- Upper housing of a benchtop thermal cycler, 240 mm wide and 210 high. It frames the lid, the sloping screen and the rear panel. 4,000 a year.
- Datum: bench, middle plane (x), case's rear face.
- Steel bridge: ears with outer faces at x ±111, M4 threads 157 mm up, 27 and 252 mm forward. Screws must not show.
- Base: meets the cover 163.5 mm up along the flanks; from 283 mm forward the seam runs 36 mm under the slope, then across the front, where a separate grille takes the place of the base's wall over the middle 138 mm. Along the flanks the base's wall ends in a tongue 1.1 mm thick and 2.5 high, on the inner side. The joint must not gape when pressed.
- Lid and handle: 210 mm wide, from 28.2 to 282 mm forward, swinging up on a hinge 61 mm forward and 176 mm up. The lid's rear edge dips under the cover's rear rim as it opens. Fingers reach under the grip from the front.
- Bezel: 219 mm wide, 35° slope, hides the edge of its opening. A bracket behind clamps bezel and 0.33 kg display to that edge.
- Rear panel: 217 mm wide at its top, 198 mm up.
- Alcohol wipes; V-0 near mains parts.

Most of this cover is openings, so it is one moulded frame: separate sides and front would have to be lined up by hand round the lid, bezel and panel. PC-ABS V0 gives the flame rating, and 4,000 a year carries the mould. Walls have draft. At the seam they are 2.5 mm at the rear and the nose, 3 mm midway along the flanks and only 1.3 mm by the front corners.

Four tabs hang down inside, outside the bridge's ears, and take the M4 screws 6.5 mm below the seam. The base goes on afterwards and hides them.

Along the flanks a rebate takes the base's tongue with 0.2 mm of play and leaves an outer lip of 1.2 mm. Twelve fingers reach 6 mm below the seam behind the base's wall. The tongue is held between lip and fingers, so a press on either wall cannot open the joint there. The fingers' ends are bevelled to lead the base in. Across the front, with neither tongue nor finger, a press above or below the seam would open the joint. Four more fingers stand there, 50 mm apart, with the same reach and play: the middle two behind the grille's wall, the outer two behind the base's. They need no bevel, because the leaning walls close on them from the front. Base and grille can shift on their own screws at least as far as the cover on its, so they line up with it as they go on. These fingers stop only a press below the seam. Against a press on the cover, two upright ribs are asked of the grille's designer and two of the base's, beside the fingers, rising 6 mm behind the cover's lower edge with 0.2 mm of play. Until both parts have them, a press on the cover can still open the joint. A tongue would not do here: the front wall leans 35° and both parts go on straight from below, so it would catch on the lip. For the same reason the ribs must stand plumb and not follow the lean.

The lid's opening is 211 mm wide, 0.5 mm a side more than the handle, and an arch at its front lets the fingers under the grip. The lid's rear edge passes the lower edge of the rear rim with 0.9 mm to spare in the middle and 0.8 mm near the sides. Fully open, at 92°, the lid's top stands 1.3 mm from the rim's upper edge. All three are well over the 0.25 mm by which the cover can shift on its screws. With the rim's edge 1 mm further forward they would be only 0.2 mm, 0.03 mm and 0.28 mm, and the lid could rub. At the sides and bottom the bezel's opening is 1.5 mm smaller than the bezel, which covers its edge.

The model, in FreeCAD:

```python
"""Top cover. Heights count from the bench; y runs to the rear, from a point 227 mm forward of the case's rear face."""

import FreeCAD as App
import Part
from FreeCAD import Vector
from math import cos, radians, sin, tan

HALF_WIDTH, TOP, BOTTOM, REAR, SEAM = 120, 210, 8, 227, 163.5
WALL, DRAFT, LEAN = 2.5, 0.6, 0.7
SHOULDER_R, BELLY_R, CHIN_R, REAR_R = 33, 36, 55, 11
SLOPE_ANGLE = 35
SLOPE = App.Placement(Vector(0, -155, 138), App.Rotation(Vector(1, 0, 0), SLOPE_ANGLE))  # middle of the bezel's face
NOSE, SEAM_DEPTH, KNEE_R, BEVEL = -92.5, -36, 55, (6, 4)  # on the slope
ARCH_R = 25.5
MITRE = 56
OPENING_X, OPENING_FRONT, OPENING_REAR = 105.5, -56, 202.5  # the lid's rear edge swings past the rear rim with at least 0.8 to spare
TAB_Y = (-25, 200)
TAB_Z = 157
TONGUE, TONGUE_T, TONGUE_Y, LAP_PLAY, FINGERS_Y = 2.5, 1.1, (-170, 214), 0.2, (-110, -65, 15, 60, 105, 145)  # lap of the seam
FRONT_FINGERS_X = (-75, -25, 25, 75)  # the middle two behind the grille's wall, the outer two behind the base's
BEZEL_X = 109.5
BEZEL_LOW = -85.5
BEZEL_HIGH = 83
BEZEL_R = 28
PANEL_X, PANEL_LOW, PANEL_HIGH = 108.5, 30, 198
EAR_X = 111


def polar(r, angle, about=(0, 0)):
    return about[0] + r * cos(radians(angle)), about[1] + r * sin(radians(angle))


SIDE = App.Placement(Vector(0, 0, 0), App.Rotation(Vector(1, 1, 1), 120))  # x runs along +y, y along +z
BACK = App.Placement(Vector(0, 0, 0), App.Rotation(Vector(0, 1, 1), 180))  # seen from behind: heights run along +y


def pad(size, start, end, at=(0, 0), draft=DRAFT):
    """A block (width, length) that has its size at height start and narrows toward end."""
    x, y = size[0] / 2, size[1] / 2
    slim = abs(end - start) * tan(radians(draft))
    (z1, x1, y1), (z2, x2, y2) = sorted([(start, x, y), (end, x - slim, y - slim)])
    block = Part.makeWedge(-x1, z1, -y1, -y2, -x2, x1, z2, y1, y2, x2)
    block.rotate(Vector(0, 0, 0), Vector(1, 0, 0), 90)
    block.translate(Vector(at[0], at[1], 0))
    return block


def prism(on, points, start, end, rounds=None):
    """An outline extruded from start to end; rounds gives the radius at corners by their number."""
    corners = [Vector(p[0], p[1], start) for p in points]
    stops = []
    for k, p in enumerate(corners):
        r = (rounds or {}).get(k)
        if r:
            a = (corners[k - 1] - p).normalize()
            b = (corners[(k + 1) % len(corners)] - p).normalize()
            half = a.getAngle(b) / 2
            reach = r / tan(half)
            middle = p + (a + b).normalize() * (r / sin(half) - r)
            stops.append([p + a * reach, middle, p + b * reach])
        else:
            stops.append([p])
    edges = []
    for k, stop in enumerate(stops):
        edges.append(Part.LineSegment(stops[k - 1][-1], stop[0]).toShape())
        if len(stop) == 3:
            edges.append(Part.Arc(*stop).toShape())
    block = Part.Face(Part.Wire(edges)).extrude(Vector(0, 0, end - start))
    return block.transformed(on.toMatrix())


def beyond(point, normal):
    """A large block on the normal's side of a plane."""
    block = Part.makeBox(2000, 2000, 200, Vector(-1000, -1000, 0))
    return block.transformed(App.Placement(point, App.Rotation(Vector(0, 0, 1), normal)).toMatrix())


def behind(at):
    return -at[0], at[1]


def on_slope(s, n):
    p = SLOPE.multVec(Vector(0, s, n))
    return p.y, p.z


def slope_meets(n, z):
    """y, z where the plane n above the slope reaches height z."""
    y0, z0 = on_slope(0, n)
    return y0 + (z - z0) / tan(radians(SLOPE_ANGLE)), z


def hull(inset=0, upward=False):
    """The outer form, smaller by inset all round. Its walls lean in toward the floor, or, for the top cover's inside, upward and forward."""
    lean = -DRAFT if upward else LEAN
    tip_y, tip_z = on_slope(NOSE + inset, -inset)
    chin = (tip_y + (tip_z - BOTTOM - inset) * tan(radians(SLOPE_ANGLE)), BOTTOM + inset)
    rear = [(REAR - inset + (z - SEAM) * tan(radians(lean)), z) for z in (BOTTOM + inset, TOP - inset)]
    points = [(tip_y, tip_z), chin, *rear, slope_meets(-inset, TOP - inset)]
    body = prism(SIDE, points, -HALF_WIDTH - 10, HALF_WIDTH + 10, {1: CHIN_R - inset})
    for s in (-1, 1):
        body = body.cut(beyond(Vector(s * (HALF_WIDTH - inset), REAR, SEAM), Vector(s, -0.002 * upward, -tan(radians(lean)))))

    flanks = [e for e in body.Edges if abs(e.CenterOfMass.x) > 100]
    body = body.makeFillet(BELLY_R - inset, [e for e in flanks if e.CenterOfMass.z < tip_z])
    flanks = [e for e in body.Edges if abs(e.CenterOfMass.x) > 100]
    body = body.makeFillet(SHOULDER_R - inset, [e for e in flanks if e.CenterOfMass.z > TOP - inset - 0.01])
    body = body.makeFillet(REAR_R - inset, max(body.Faces, key=lambda f: f.CenterOfMass.y).Edges)

    # makeChamfer lays its first length on the first face of the solid that has the edge
    normal = SLOPE.Rotation.multVec(Vector(0, 0, 1))
    flat = [f for f in body.Faces if isinstance(f.Surface, Part.Plane)]
    face = max((f for f in flat if abs(f.Surface.Axis.dot(normal)) > 0.9999), key=lambda f: f.Area)
    body = Part.Solid(Part.Shell([face] + [f for f in body.Faces if not f.isSame(face)]))
    return body.makeChamfer(*(b * (1 - inset / 10) for b in BEVEL), body.Faces[0].Edges)


def below_seam():
    return prism(SIDE, [on_slope(NOSE - 90, SEAM_DEPTH), (-300, -60), (300, -60), (300, SEAM), slope_meets(SEAM_DEPTH, SEAM)], -200, 200, {4: KNEE_R})


def lap(play, inside):
    """The tongue that rises from the base along both flanks; with play, its room in the top cover."""
    front, rear = TONGUE_Y
    flanks = [pad((20, rear - front + 6 * play + 2), 60, TOP, (s * HALF_WIDTH, (front + rear) / 2)) for s in (-1, 1)]
    wall = hull(WALL - TONGUE_T - play).cut(hull(inside)).common(below_seam().translated(Vector(0, 0, TONGUE + play)))
    return [wall.common(flank) for flank in flanks]


def panel_outline(start=REAR - 7, end=REAR + 5):
    low = PANEL_X - (PANEL_HIGH - PANEL_LOW) * tan(radians(LEAN))
    points = [(-low, PANEL_LOW), (low, PANEL_LOW), (PANEL_X, PANEL_HIGH), (-PANEL_X, PANEL_HIGH)]
    return prism(BACK, points, start, end, {0: 24, 1: 24, 2: 29, 3: 29})


def arch(low=186):
    """The passage under the handle's grip."""
    x, z = HALF_WIDTH - SHOULDER_R + ARCH_R, TOP - SHOULDER_R + ARCH_R
    passage = prism(BACK, [(-x, 150), (x, 150), (x, z), (-x, z)], -90, -40, {2: ARCH_R, 3: ARCH_R})
    return passage.common(pad((250, 100), low, TOP, (0, -60), draft=0))


def handle_room():
    """What the lid and handle take out of the top: a plain opening, mitred across the front rim."""
    inner, outer = (polar(r, MITRE, (HALF_WIDTH - SHOULDER_R, TOP - SHOULDER_R)) for r in (ARCH_R - 4, SHOULDER_R + 9))
    mitre = prism(BACK, [inner, outer, behind(outer), behind(inner)], -90, OPENING_FRONT + 1)
    return mitre.fuse(pad((2 * OPENING_X, OPENING_REAR - OPENING_FRONT), TOP + 1, 195, (0, (OPENING_REAR + OPENING_FRONT) / 2)))


def bezel_outline(inset, start, end):
    x, low = BEZEL_X - inset, BEZEL_LOW + inset
    return prism(SLOPE, [(-x, low), (x, low), (x, BEZEL_HIGH + 8), (-x, BEZEL_HIGH + 8)], start, end, {0: BEZEL_R - inset, 1: BEZEL_R - inset})


def cover_tabs():
    return [pad((2.8, 20), 200, TAB_Z - 7, (s * (EAR_X + 1.05), y)) for y in TAB_Y for s in (-1, 1)]


def cover_fingers():
    """They reach down behind the base's tongue, with a lead-in for it."""
    x, (y0, z0), fingers = HALF_WIDTH - WALL - 1.7, on_slope(0, SEAM_DEPTH), []
    for y in FINGERS_Y:
        tip = min(SEAM, z0 + (y - y0) * tan(radians(SLOPE_ANGLE))) - 6
        for s in (-1, 1):
            finger = pad((4.6, 1.2), tip, tip + 46, (s * x, y), draft=-DRAFT)
            fingers.append(finger.cut(beyond(Vector(s * x, y, tip), Vector(2 * s, 0, -1))))
    return fingers


def front_fingers():
    """They reach down along the leaning front wall, behind the grille and the base, which close on them from the front."""
    return [pad((1.2, 4), SEAM_DEPTH - 6, 0, (x, NOSE + WALL + 1.4), -DRAFT).transformed(SLOPE.toMatrix()) for x in FRONT_FINGERS_X]


base = below_seam().translated(Vector(0, 0, TONGUE + LAP_PLAY)).cut(hull(WALL + LAP_PLAY))
front_base = below_seam().cut(hull(WALL + LAP_PLAY))  # no tongue across the front
skin = hull(1)

cover = hull()
for room in [hull(WALL, True), below_seam(), *lap(LAP_PLAY, WALL + 1)]:
    cover = cover.cut(room)
cover = cover.removeSplitter()

tabs = [tab.common(skin) for tab in cover_tabs()]
fingers = [finger.common(skin).cut(base) for finger in cover_fingers()]
fingers += [finger.common(skin).cut(front_base) for finger in front_fingers()]
for piece in tabs + fingers:
    cover = cover.fuse(piece)
cover = cover.removeSplitter()

for room in [handle_room(), arch(), bezel_outline(1.5, -6, 5), panel_outline()]:
    cover = cover.cut(room)
for y in TAB_Y:
    cover = cover.cut(Part.makeCylinder(4.5 / 2, 2 * (EAR_X + 4), Vector(-EAR_X - 4, y, TAB_Z), Vector(1, 0, 0)))

result = cover.removeSplitter()
Part.show(result)
```
